Where a round signal cable enters a motor, a screwed gland has to stop water along the jacket and grip the cable against a tug. This is the soft part inside it. Datum: the end face of the gland's neck, with z along the cable, outward.
- Cable jacket: 5.8 mm across.
- Neck: bore 6.9 mm; its flat end face reaches out to 9 mm.
- A slit plastic claw surrounds the part from z = 0.8 to 5.6, with a bore of 7.8 mm. As the nut is tightened, the claw is pushed toward the neck and its fingers close by 0.5 mm a side.
- Two leak paths: along the jacket, and across the neck's end face.
- IP65, up to 95 °C. 20,000 a year.

Two leak paths need two sealing faces, and one NBR sleeve with a flange gives both. It is compression-moulded.

The bore is 5.6 mm, 0.2 mm under the jacket, so the sleeve stays put while the gland is assembled. The body is 7.8 mm outside and fills the claw. With 1.1 mm of wall, the 0.5 mm closing of the fingers squeezes it hard onto the jacket, which both seals and grips.

The flange is 8.8 mm across and 1 mm thick. The claw's foot presses it to 0.8 mm against the neck's end face, a squeeze of a fifth, and it stays inside that face's 9 mm. The sleeve is 5.3 mm long, so it ends 0.3 mm inside the claw's tip and the nut pushes on the fingers, not on the rubber. Its outer end has a small rounding-off chamfer of 0.2 mm to enter the claw.

The part in build123d (millimetres):

```python
"""Encoder sleeve."""

from build123d import *

EDGE_BREAK = 0.2
SLEEVE_D, SLEEVE_L, SLEEVE_TIGHT = 7.8, 5.3, 0.2
SLEEVE_FLANGE_D = 8.8
SLEEVE_FLANGE_T = 1
ENCODER_CABLE_D = 5.8


def half_section(points, blends=(), radius=0):
    """A half section of (radius, z) corners, to be revolved about z; the corners in blends are rounded."""
    with BuildSketch(Plane.XZ) as section:
        with BuildLine():
            Polyline(*points, close=True)
        make_face()
        if blends:
            fillet([section.vertices().sort_by_distance(corner)[0] for corner in blends], radius)
    return section.sketch


cable_d = ENCODER_CABLE_D

bore, r, flange = (cable_d - SLEEVE_TIGHT) / 2, SLEEVE_D / 2, SLEEVE_FLANGE_D / 2
with BuildPart() as ring:
    revolve(half_section([(bore, 0), (flange, 0), (flange, SLEEVE_FLANGE_T), (r, SLEEVE_FLANGE_T), (r, SLEEVE_L - EDGE_BREAK), (r - EDGE_BREAK, SLEEVE_L), (bore, SLEEVE_L)]), Axis.Z)

result = ring.part
```
